- Clear window in the left nose corner of a toy quadcopter, with a lamp shining through it.
- Datum: a runs aft along the flat facet from its middle, z is height above ground, depth is measured inward from the facet.
- Window: front edge at a −7.4, from z 32.0 to 38.1; rear edge at a 7.8, from z 27.7 to 34.8. The sides spread by 4° toward the sill, which is the joint between the hull's two shells.
- The hull wall's inner face leans by 2°: it is about 1.3 mm deep at the window's front edge and 1.1 mm at the rear edge. Beside the window, ribs stand 2.4 mm deep.
- Lamp: 3 mm LED with a 3.8 mm flange, pointing outward at a 1.5, z 33.2. It must stay in the lens while the hull is open.
- Load: light knocks only. Dry use.
- 100,000 a year.

The lens must be clear, cheap and held without screws. Polystyrene moulds clear and is stiff enough for a window that carries no load.

The outline follows the opening with 0.1 mm to spare at the top and sides. Along the sill the gap grows from 0.02 mm at the front corner to 0.28 mm at the rear; the lens can rise into the 0.1 mm above it, so the shells still close. Its face is a shallow tray: the 1.0 mm pane lies 2.2 mm back from the facet, where knocks reach the rim first. The tray's walls slope by 15°, so the polished core pulls out easily. The lens's outer sides, 3.2 mm deep, would drag in the mould if they were straight. So the mould parts at the middle of the tabs, and the sides taper by 1° from there toward the face and toward the back, which takes at most 0.03 mm off each side.

A tab at each end, 0.95 mm thick, slips into the space between the hull wall and the ribs, which is 1.1 mm at the front and 1.3 mm at the rear. Once the shells close under the sill, the lens is trapped.

Behind the pane a round socket, 4.4 mm long with a 3.05 mm bore, takes the LED up to its flange. A drop of glue keeps it there, so lens and lamp go in as one piece.

CAD program (CadQuery, mm):

```python
"""Nose lens left. x is the brief's a, y is the height above ground, and z points out of the facet, so depth is -z."""

import math
import cadquery as cq

THIN = 1.0
DRAFT = 1.0
UNDER_Z = 20
HEAD = [(6, -95.3), (16.7, -93.9), (29.6, -78.8), (33, -30), (19, -9.5)]
FACET = [(16.5, -93.4, 40.1), (29, -78.5, 36), (32.5, -30, 36)]
CHIN_Y, CHIN_ANGLE, CHIN_RIM = -64, 20.5, 1.6
WINDOW, WINDOW_BROW, LENS_DEPTH, LAMP_AT = (-7.4, 7.8), 1.5, 3.2, (1.5, 33.2)  # nose windows, along their facet


def tan(a):
    return math.tan(math.radians(a))


def outline(corners, inset=0):
    """A polygon whose sides stand inset inside those through the corners."""
    points = [cq.Vector(*p) for p in corners]
    inward = [cq.Vector(0, 0, 1).cross(b - a).normalized() for a, b in zip(points, points[1:] + points[:1])]
    moved = [p + (m + n) * (inset / (1 + m.dot(n))) for p, m, n in zip(points, inward[-1:] + inward, inward)]
    return [(p.x, p.y) for p in moved]


def drafted(corners, z0, z1, draft=DRAFT, inset=0):
    """A list of corners, carried from z0 to z1 and narrowing by the draft."""
    return (
        cq.Workplane("XY", origin=(0, 0, z0))
        .polyline(outline(corners, inset)).close()
        .workplane(offset=z1 - z0)
        .polyline(outline(corners, inset + abs(z1 - z0) * tan(draft))).close()
        .loft(ruled=True)
    )


def post(d, root, tip, draft=0.6):
    """A round post or core pin along z at the lamp, d across at its tip."""
    height = abs(tip - root)
    way = cq.Vector(0, 0, 1 if tip > root else -1)
    return cq.Workplane(obj=cq.Solid.makeCone(d / 2 + height * tan(draft), d / 2, height, cq.Vector(*LAMP_AT, root), way))


def chin_z(y):
    return UNDER_Z + (CHIN_Y - y) * tan(CHIN_ANGLE)


NOSE_WAY = (cq.Vector(*HEAD[2]) - cq.Vector(*HEAD[1])).normalized()
NOSE = (cq.Vector(*HEAD[1]) + cq.Vector(*HEAD[2])) * 0.5 - NOSE_WAY.cross(cq.Vector(0, 0, 1)) * 0.25  # middle of the left window


def roof_z(p):
    """Height of the roof facet above a point."""
    a, b, c = [cq.Vector(*corner) for corner in FACET]
    normal = (b - a).cross(c - a)
    return a.z - ((p.x - a.x) * normal.x + (p.y - a.y) * normal.y) / normal.z


def window_outline():
    """A nose window on its facet: it follows the seam below and the roof above."""
    ends = [NOSE + NOSE_WAY * a for a in WINDOW]
    tops = [roof_z(p) - WINDOW_BROW for p in ends]
    sills = [chin_z(p.y) + CHIN_RIM for p in ends]
    lean = [(top - sill) * tan(4) for top, sill in zip(tops, sills)]
    return [(WINDOW[0] - lean[0], sills[0]), (WINDOW[1] + lean[1], sills[1]), (WINDOW[1], tops[1]), (WINDOW[0], tops[0])]


frame = window_outline()

# the mould parts at the middle of the tabs, and the sides taper both ways from there
lens = drafted(frame, -1.8, 0, DRAFT, 0.1).union(drafted(frame, -1.8, -LENS_DEPTH, DRAFT, 0.1))
lens = lens.cut(drafted(frame, 0, THIN - LENS_DEPTH, 15, THIN))

for a, out in zip(WINDOW, (-1, 1)):  # tabs behind the wall
    middle = sum(z for b, z in frame if b * out > 0) / 2
    tab = cq.Workplane("XY", origin=(a + 0.5 * out, middle, -2.3)).box(1.8, 3.2, 0.95, centered=(True, True, False))
    lens = lens.union(tab)

# socket for a 3 mm lamp
lens = lens.union(post(5, -LENS_DEPTH, -LENS_DEPTH - 4.4))
lens = lens.cut(post(3.05, -LENS_DEPTH - 4.4, -LENS_DEPTH))

result = lens
```
